A 24.976 mm chromed shaft must float on air at 70,000 rpm in this bearing, whose rear face (z = 0) also supports a turbine wheel's 34 mm thrust face; both films are 12 µm, and a swinging robot adds 1.5 N m of tilt, and 2.5 N m for a moment. The aluminium housing has a 34 mm bore, 55 mm deep, ending in a 29 mm hole, and supplies air at 6 bar through 2.5 mm holes at z 9.5 and 32.5. A locking pin of 4 mm passes through at z 26, and the shaft has a vent hole at z 1.5 to carry off spent air. Yearly need: 100.

Tilt is best resisted by air fed far apart, so two rows of eight jets stand 35 mm apart, at z 11 and 46. The 1.5 N m then becomes a couple of 43 N at each row, modest for a 25 mm journal fed at 6 bar. The momentary 2.5 N m makes it 71 N, and still leaves more than a fifth of the film, which lasts to 3.2 N m.

Two grooves outside, 18.5 mm wide and 29 mm at their floors, become air galleries once the bush is in its housing. Between them a 9 mm land carries the 4.2 mm pin hole, 2.4 mm from either gallery, so the pin hole does not drain them.

Eight more jets run from the rear face into the first gallery and feed the thrust film. All are 0.4 mm. A recess of 26.5 mm, 2.5 mm deep, collects air from both films beside the shaft's vent.

Phosphor bronze is kind to chrome if they touch. The bush is turned 34.04 mm outside and shrunk in. Its 25 mm bore and rear face are ground afterwards, in one set-up, because shrinking would distort a 12 µm film.

The model, in CadQuery:

```python
"""Journal bearing. Its rear face is the front thrust bearing. It is shrunk in against the housing's shoulder; then the lock hole is drilled through both,
and its bore, its face and the housing's are ground in one set-up. At full speed it bears a tilt of 1.7 N m with half the film left and 3.2 N m with a fifth."""

import cadquery as cq

PRESS = 0.04
EDGE, SMALL_EDGE = 0.5, 0.3
BEARING_D, BEARING_L, JOURNAL_D, GALLERY_D, GALLERY_W = 34, 55, 25, 29, 18.5
GALLERIES = (3, 30.5)
JET_ROWS = (11, 46)
JETS, JET_D, THRUST_JET_R = 8, 0.4, 15.2
THRUST_RELIEF_D = 26.5
THRUST_RELIEF_L = 2.5
LOCK_AT, LOCK_D = 26, 4.2  # a 4 mm pin through here locks the shaft at rest


def radial(angle, z, d):
    """A drill of diameter d, from the axis outward."""
    drill = cq.Workplane("YZ", origin=(0, 0, z)).circle(d / 2).extrude(BEARING_D)
    return drill.rotate((0, 0, 0), (0, 0, 1), angle)


outside = BEARING_D + PRESS
bearing = (
    cq.Workplane("XY")
    .circle(outside / 2)
    .circle(JOURNAL_D / 2)
    .extrude(BEARING_L)
    .cut(cq.Workplane("XY").circle(THRUST_RELIEF_D / 2).extrude(THRUST_RELIEF_L))
)
bearing = bearing.edges(cq.selectors.RadiusNthSelector(0)).chamfer(SMALL_EDGE)
bearing = bearing.faces(">Z").edges(cq.selectors.RadiusNthSelector(-1)).chamfer(EDGE)

for z in GALLERIES:
    bearing = bearing.cut(
        cq.Workplane("XY", origin=(0, 0, z)).circle(BEARING_D).circle(GALLERY_D / 2).extrude(GALLERY_W)
    )

for k in range(JETS):
    for z in JET_ROWS:
        bearing = bearing.cut(radial(360 / JETS * (k + 0.5), z, JET_D))

bearing = bearing.cut(
    cq.Workplane("XY").polarArray(THRUST_JET_R, 0, 360, JETS).circle(JET_D / 2).extrude(GALLERIES[0])
)
bearing = bearing.cut(radial(0, LOCK_AT, LOCK_D))

result = bearing
```
